A hand-turned screw feeds a tool saddle by 90 mm against 300 N, and must hold its place when released.

- Nut: bronze, Tr16x3, 36 mm long. The screw must stop it at both ends of travel; at the inner end a loose 24 mm washer may be screwed on.
- Datum: the face that pushes on the inner thrust bearing (bore 10, outside 24 mm).
- Outward from there: a bearing block with two 10 mm bushes between 9 and 38 mm, a second thrust bearing, then a spacer up to 92 mm.
- Handwheel: 10 mm bore, 3 mm key, 30 mm through the hub, starting at 92 mm. A washer and an M8 lock nut outside it must draw all the end play out.
- One a year.

Travel plus nut comes to 126 mm, so the screw has that length between its inner end and a 24 mm collar. The collar does two jobs: one face stops the nut, the other pushes on the thrust bearing. Before it the thread runs out into a 12 mm neck, 6 mm long, which gives the threading tool room. A blind M6 thread in the inner end holds the stop washer.

Beyond the collar a 9.92 mm journal is ground to run in the bushes. It ends 1 mm short of the handwheel's outer face, so the lock nut presses on the wheel and not on the shaft, and closes up both bearings. An M8 stud finishes the screw at 269 mm overall.

Tr16x3 has a lead angle of 3.8 degrees, below the friction angle, so it stays where it is left. 300 N needs about 0.5 N m, which stresses the journal by under 3 MPa. C45 suits both turning and grinding.

The part in FreeCAD (millimetres):

```python
"""Feed screw, along z from its inner end outward; the brief's datum, the collar's outer face, is at z = 134."""

import FreeCAD as App
import Part
from FreeCAD import Vector

UP = Vector(0, 0, 1)
RIGHT = Vector(1, 0, 0)
PITCH = {4: 0.7, 5: 0.8, 6: 1, 8: 1.25, 10: 1.5, 12: 1.75, 16: 2}
CORE = {4: 3.3, 5: 4.2, 6: 5, 8: 6.8, 10: 8.5, 12: 10.2, 16: 14}
RUN = 0.04  # the journal is ground twice this under its 10 mm bushes
OVER_X0 = 1015
OVER_LEN = 575
OVER_X1 = OVER_X0 + OVER_LEN
FEED_D = 16
FEED_PITCH = 3
FEED_X0 = 1420
FEED_COLLAR = (24, 8)
FEED_BLOCK_T = 25
JOURNAL_D = 10
FLANGED_RIM = (24, 2)
RACE_H = 9
RACE_SUNK = 8
SPACER_LEN = 53
SMALL_FLOOR = 30
SMALL_KEY = 3
SMALL_KEY_LEN = 16
SMALL_KEY_Z = 18
SMALL_KEYSEAT = 1.8
STUD_LEN = 14
FEED_WHEEL_X = OVER_X1 + FLANGED_RIM[1] + RACE_H - RACE_SUNK + SPACER_LEN
FEED_SHOULDER_X = OVER_X1 - FEED_BLOCK_T - FLANGED_RIM[1] - RACE_H


def spun(profile):
    """Revolves (radius, height) corners about z."""
    points = [Vector(r, 0, z) for r, z in profile]
    section = Part.Face(Part.makePolygon(points + points[:1]))
    return section.revolve(Vector(0, 0, 0), UP, 360)


def tapped(size, depth):
    """A blind tapped hole up from the origin, with its core drill's point."""
    r = CORE[size] / 2
    drilled = depth + 3 * PITCH[size]
    return spun([(0, 0), (size / 2, 0), (size / 2, depth), (r, depth), (r, drilled), (0, drilled + 0.6 * r)])


def shaft(*steps, edge):
    """The half section of a shaft from (diameter, end) steps, both ends chamfered."""
    corners, z = [], 0
    for d, end in steps:
        corners += [(d / 2, z), (d / 2, end)]
        z = end
    r0, r1 = corners[0][0], corners[-1][0]
    return [(0, 0), (r0 - edge, 0), (r0, edge), *corners[1:-1], (r1, z - edge), (r1 - edge, z), (0, z)]


def keyseat(d, width, length, z, depth):
    """A closed keyseat on the +x side of a shaft along z."""
    x, r, h = d / 2 - depth, width / 2, (length - width) / 2
    seat = Part.Wire([
        Part.LineSegment(Vector(x, r, z - h), Vector(x, r, z + h)).toShape(),
        Part.Arc(Vector(x, r, z + h), Vector(x, 0, z + h + r), Vector(x, -r, z + h)).toShape(),
        Part.LineSegment(Vector(x, -r, z + h), Vector(x, -r, z - h)).toShape(),
        Part.Arc(Vector(x, -r, z - h), Vector(x, 0, z - h - r), Vector(x, r, z - h)).toShape(),
    ])
    return Part.Face(seat).extrude(RIGHT * depth)


FEED_SHOULDER, FEED_SEAT = FEED_SHOULDER_X - FEED_X0, FEED_WHEEL_X - FEED_X0
FEED_THREAD = FEED_SHOULDER - FEED_COLLAR[1] - 2 * FEED_PITCH
JOURNAL_END, STUD_RELIEF = SMALL_FLOOR - 1, (6.4, 2)


def wheel_end(seat):
    """The steps of a screw from its journal to the M8 stud; seat: where the handwheel's hub begins."""
    return (JOURNAL_D - 2 * RUN, seat + JOURNAL_END), (STUD_RELIEF[0], seat + JOURNAL_END + STUD_RELIEF[1]), (8, seat + JOURNAL_END + STUD_LEN)


FEED_SCREW = shaft((FEED_D, FEED_THREAD), (12, FEED_SHOULDER - FEED_COLLAR[1]), (FEED_COLLAR[0], FEED_SHOULDER), *wheel_end(FEED_SEAT), edge=1)
FEED_TAP = tapped(6, 13)

screw = spun(FEED_SCREW).cut(FEED_TAP)
screw = screw.cut(keyseat(JOURNAL_D, SMALL_KEY, SMALL_KEY_LEN, FEED_SEAT + SMALL_KEY_Z, SMALL_KEYSEAT))

result = screw
Part.show(result)
```
